In a robot's forearm a servo motor drives a thin tube on the same line. This part joins them, and it must come away with the motor when that is pulled out to the rear.

Measured from the motor's flange face:
- Motor shaft: 19 k6, ends at 40 mm. Its 6 mm key stands 2.5 mm high, from 16 to 37 mm. A pilot rises 3 mm.
- Tube: mouth at 44.5 mm, outside diameter 16, free to float 0.5 mm lengthwise. Its bore is plain, 12.03 mm, for 20 mm; then come 18 mm of internal spline 12 × 0.6 × 18, with a pressure angle of 25°, not the 30° of DIN 5480.
- Free room round the shaft: 60 mm diameter.

Torque is 8 N m at peak, reversing, at up to 3,200 rpm. The motor arrives closed, so its bearings may take no press force. The air is dry. 1,500 a year.

No press force is allowed, so the hub slides on by hand: its bore is 19.03 mm. The key takes the torque. 8 N m / 9.5 mm = 842 N on 15 × 2.5 mm of flank is 22 MPa. An M5 set screw, a quarter turn from the key, locks the hub, so the reversing drive does not knock.

The part is turned from tempered 42CrMo4 and blackened. The spline is hobbed, 16 mm long, and ends in a 10 mm groove for the hob's run-out. This groove, 9 mm across, is the weakest section: 16 × 8,000 / (π × 9³) = 56 MPa. Behind it a plain 12 mm pilot runs in the tube's mouth and centres it.

The bore is blind, so a 7 mm cross hole at the keyway's inner end gives the slotting tool somewhere to run out. The hub is 34 mm across, which leaves 7.5 mm of wall for the set screw's thread and stays well inside the 60 mm room.

The part in CadQuery (millimetres):

```python
"""Coupling. Its z starts at the spline's tip and runs toward the motor, whose flange face is at z = 80.5."""

import math
import cadquery as cq


def polar(radius, angle):
    return radius * math.cos(math.radians(angle)), radius * math.sin(math.radians(angle))


def spaced(count, first=0):
    return tuple(first + 360 * k / count for k in range(count))


KEY_RISE = {4: 1.8, 6: 2.8, 8: 3.3, 10: 3.3}
SPLINE_MODULE, SPLINE_ANGLE, SPLINE_PLAY = 0.6, 25, 0.03
SPLINE_D, SPLINE_TEETH, SPLINE_LENGTH = 12, 18, 16
SPLINE_LEAD, SPLINE_NECK, SPLINE_PILOT = 1.5, 10, 20  # chamfer of the teeth, run-out of the hob, and the socket's plain mouth, which centres the shaft
SLIP = 0.03  # F7 holes for bought pins and ground shafting
MOTOR_SHAFT, MOTOR_KEY = 19, 6
SET_SCREW = (5, 8)  # diameter and length; tightened to 4 N m
TUBE_FLOAT = 0.5
LEAD_IN = 0.5

SPLINE_CREST = SPLINE_D - 0.2 * SPLINE_MODULE
SPLINE_SHIFT = (SPLINE_CREST / SPLINE_MODULE - SPLINE_TEETH - 2) / 2
PILOT_START = SPLINE_LENGTH + SPLINE_NECK

COUPLING_HUB, COUPLING_FLOOR, COUPLING_LENGTH, COUPLING_BORE = SPLINE_PILOT + SPLINE_LENGTH + TUBE_FLOAT, 40, 68, MOTOR_SHAFT + SLIP
# diameters and heights of the turned profile
COUPLING = [
    (0, 0),
    (SPLINE_D - 2 * SPLINE_LEAD, 0),
    (SPLINE_CREST, SPLINE_LEAD),
    (SPLINE_CREST, PILOT_START),
    (SPLINE_D, PILOT_START + LEAD_IN),
    (SPLINE_D, COUPLING_HUB),
    (33, COUPLING_HUB),
    (34, COUPLING_HUB + 0.5),
    (34, COUPLING_LENGTH - 0.5),
    (33, COUPLING_LENGTH),
    (MOTOR_SHAFT + 1, COUPLING_LENGTH),
    (COUPLING_BORE, COUPLING_LENGTH - 0.5),
    (COUPLING_BORE, COUPLING_FLOOR),
    (0, COUPLING_FLOOR),
]
KEYWAY_START = COUPLING_FLOOR + 4


def spline_teeth(radii, play=0):
    """For each tooth, the points of its two involute flanks at three radii, anticlockwise; a tooth points along +x."""
    pressure, pitch_r = math.radians(SPLINE_ANGLE), SPLINE_MODULE * SPLINE_TEETH / 2
    thick = SPLINE_MODULE * (math.pi / 2 + 2 * SPLINE_SHIFT * math.tan(pressure)) - play

    def half_tooth(r):
        roll = math.acos(min(pitch_r * math.cos(pressure) / r, 1))
        return math.degrees(thick / (2 * pitch_r) + math.tan(pressure) - pressure - math.tan(roll) + roll)

    return [[polar(r, a - side * half_tooth(r)) for r in radii[::side]] for a in spaced(SPLINE_TEETH) for side in (1, -1)]


def spline_gaps():
    flanks = spline_teeth([SPLINE_D / 2 - k * SPLINE_MODULE for k in (2.2, 0.8, 0)], SPLINE_PLAY)
    section = cq.Workplane("XY").circle(SPLINE_D / 2 + 1).moveTo(*flanks[0][0])
    for k, (start, middle, end) in enumerate(flanks):
        if k:
            section = section.lineTo(*start)
        section = section.threePointArc(middle, end)
    return section.close().extrude(SPLINE_LENGTH)


neck = (
    cq.Workplane("XY", origin=(0, 0, SPLINE_LENGTH))
    .circle(SPLINE_D / 2 + 0.5)
    .circle(SPLINE_D / 2 - SPLINE_LEAD)
    .extrude(SPLINE_NECK)
)

# set screw thread, plain at the major diameter
set_screw = cq.Workplane("XZ", origin=(0, MOTOR_SHAFT / 2 - 2, 58)).circle(SET_SCREW[0] / 2).extrude(-10)

# run-out of the keyway
run_out = cq.Workplane("YZ", origin=(MOTOR_SHAFT / 2 - 2, 0, KEYWAY_START)).circle(7 / 2).extrude(10)

keyway = cq.Workplane("XY", origin=(0, 0, KEYWAY_START)).box(
    MOTOR_SHAFT / 2 + KEY_RISE[MOTOR_KEY], MOTOR_KEY, COUPLING_LENGTH - KEYWAY_START, centered=(False, True, False)
)

coupling = (
    cq.Workplane("XZ")
    .polyline([(d / 2, z) for d, z in COUPLING])
    .close()
    .revolve(360, (0, 0), (0, 1))
    .cut(spline_gaps())
    .cut(neck)
    .cut(set_screw)
    .cut(run_out)
    .cut(keyway)
)

result = coupling
```
